In a clockwork motor this wheel pushes a rocking anchor to and fro, and so lets the spring run down slowly. It is carried by a brass pinion's knurled hub, 3.8 mm across and 1.24 mm long. With the wheel's centre as datum and x towards the anchor's pivot, 9 mm away, the anchor's two pallets have their corners at about (4.5, 3.35) and (4.4, −3.1) mm at mid-swing, and its waist is at x = 6.8 mm. It rocks through 7° and has room for 10° each way. The wheel turns one way at about 300 rpm with up to 5.6 N·mm. Another pinion, 6.3 mm across, turns 10 mm from the centre. 30,000 a year.

Seen from the wheel's centre the pallets are 72° apart. With 12 points the pitch is 30°, so they span 2.4 pitches: while one point pushes a pallet, the other pallet faces a gap.

The points reach 6 mm, past the pallet corners but 0.8 mm short of the anchor's waist and about 0.85 mm clear of the other pinion. The root is at 4.6 mm, which leaves the pallets room to drop in. Each point tapers from about 1.5 mm at the root to 0.3 mm at the tip. At 5.6/6 = 0.93 N it stays below 10 MPa.

So light a load suits plain DC01, zinc plated. At 0.6 mm thick, the wheel leaves 0.64 mm of the hub to be riveted over it. Points and bore are cut in one stroke of a compound die, which keeps the points concentric with the bore.

The part in CadQuery (millimetres):

```python
"""Star wheel."""

import math

import cadquery as cq

STAR_POINTS = 12
HUB_D = 3.8
WHEEL_T = 0.6
STAR_R = 6
STAR_ROOT_R = 4.6
STAR_TIP = 1.5
STAR_FLANK = 9.5


def polar(r, angle):
    a = math.radians(angle)
    return (r * math.cos(a), r * math.sin(a))


point = ((STAR_R, -STAR_TIP), (STAR_R, STAR_TIP), (STAR_ROOT_R, STAR_FLANK), (STAR_ROOT_R, 360 / STAR_POINTS - STAR_FLANK))
wheel = (
    cq.Workplane("XY")
    .polyline([polar(r, k * 360 / STAR_POINTS + angle) for k in range(STAR_POINTS) for r, angle in point])
    .close()
    .circle(HUB_D / 2)
    .extrude(WHEEL_T)
)

result = wheel
```
